We need the ground that a motorised brick-built toy stands on, one piece a year. All positions are from its left front corner.

Bricks of the 8 mm system press onto it anywhere, by thumb with up to 20 N. They need studs 4.8 across and 1.7 high, the first one about 4 mm in from each edge. A row of loose circuit modules stands on the stud tops as far as x = 108. A battery with its cap lies there as far back as y = 110. Only the two feet at the row's right end, 2.9 across, stand on the top face instead, at x = 100, y = 16 and 24, where the studs on either side keep the row from swinging out.

At x = 24, y = 96, an upright 4.8 mm axle stands with its tip on the top face between the studs. It carries about 12 g and turns at 660 rpm.

The plate lies on a table indoors. The whole toy may take 180 × 150 mm of table and should stay under 170 g; everything else comes to about 115 g.

The battery cap ends at 110 mm, so 14 pitches would just do. I take 16 × 16, which leaves rows for further bricks. The side is 127.8, so that plates can lie next to each other.

The sheet is 1.5 mm thick. It lies on the table, so a thumb press only squeezes it. A sheet as thick as a standard 3.2 plate would add about 127.8² × 1.7 mm³, or 32 g, and break the mass limit.

For one piece a year I print it in tough resin, which gives smooth studs. It stands on its front edge to fit the vat, and is cured lying on glass to keep it flat.

Each stud is hollowed from below, 2.6 across and 2 deep. That leaves 1.1 mm of wall and a 1.2 mm top. A 0.3 chamfer leads bricks on, and the corners have a radius of 4. The top face stays plain between the studs, where the axle's tip runs with only 0.12 N on it.

The part in CadQuery (millimetres):

```python
"""Baseplate. The origin is the middle of its underside; the left front corner is at x = y = -63.9."""

import cadquery as cq

PITCH = 8
PLAY = 0.2  # a brick is this much shorter than its pitches
STUD_D = 4.8
STUD_H = 1.7
STUD_EDGE = 0.3  # lead-in
BASE_STUDS = 16
BASE_T = 1.5
BASE_CORNER = 4
DIMPLE_D = 2.6  # hollows each stud from below
DIMPLE_DEPTH = 2

side = BASE_STUDS * PITCH - PLAY
plate = (
    cq.Workplane("XY")
    .box(side, side, BASE_T, centered=(True, True, False))
    .edges("|Z")
    .fillet(BASE_CORNER)
)
studs = (
    cq.Workplane("XY", origin=(0, 0, BASE_T))
    .rarray(PITCH, PITCH, BASE_STUDS, BASE_STUDS)
    .circle(STUD_D / 2)
    .extrude(STUD_H)
    .faces(">Z")
    .edges()
    .chamfer(STUD_EDGE)
)
dimples = (
    cq.Workplane("XY")
    .rarray(PITCH, PITCH, BASE_STUDS, BASE_STUDS)
    .circle(DIMPLE_D / 2)
    .extrude(DIMPLE_DEPTH)
)

result = plate.union(studs).cut(dimples)
```
